A round holster, in which a charging connector parks, is set into the front of an outdoor car charger. Rain can run in behind its bezel, and the hole behind leads to the electronics. This seal must close that path to IP54 from -25 to +40 °C.

Take everything from the holster's axis:

- Bezel: 116.5 mm across, with a flat rear face.
- Ledge in the front: flat, in a recess 117.5 mm across, with a hole of 87.5 mm.
- Holster body through the hole: 86.1 mm across.
- Four screw posts through the seal: up to 7.2 mm across, on a 102 mm circle, at 45° to the vertical. They stand in four cups in the ledge, 7.7 mm across at the mouth, whose screw holes also lead to the electronics.

Hard stops on the posts hold bezel and ledge 2.0 mm apart. The seal is fitted once and stays compressed. 50,000 chargers a year, one seal in each.

The gap is fixed at 2.0 mm, so the free thickness sets the squeeze. Foam 3 mm thick is pressed by 1 mm, or 33%; foam of 2 mm would only touch.

I chose closed-cell EPDM sponge: it is soft enough for four small screws, stands weather and does not soak up water. It is die cut from sheet, because the seal is flat and of one thickness.

The ring covers nearly the whole ledge, from 87.5 to 116.5 mm across. This width of 14.5 mm leaves room for the four post holes. They are 7.5 mm across and lie midway, with 3.5 mm of foam on each side. Water from the bezel's edge must therefore pass foam before it reaches a post, and again before it reaches the central hole. The screw hole behind each post is a way in too, and there only the outer strip keeps water out. It bears on 3.4 mm of ledge, as the cups are slightly wider than the holes in the seal. The outer edge stays 0.5 mm clear of the recess, so the ring drops in flat.

The model, in CadQuery:

```python
"""Bezel gasket."""

from math import cos, radians, sin
import cadquery as cq

BEZEL_D = 116.5
LEDGE_HOLE = 87.5
BEZEL_SEAL = 3
HOLSTER_SCREWS = [(51 * cos(radians(a)), 51 * sin(radians(a))) for a in range(45, 360, 90)]

result = (
    cq.Workplane("XY")
    .circle(BEZEL_D / 2)
    .circle(LEDGE_HOLE / 2)
    .extrude(BEZEL_SEAL)
    .cut(cq.Workplane("XY").pushPoints(HOLSTER_SCREWS).circle(7.5 / 2).extrude(BEZEL_SEAL))
)
```
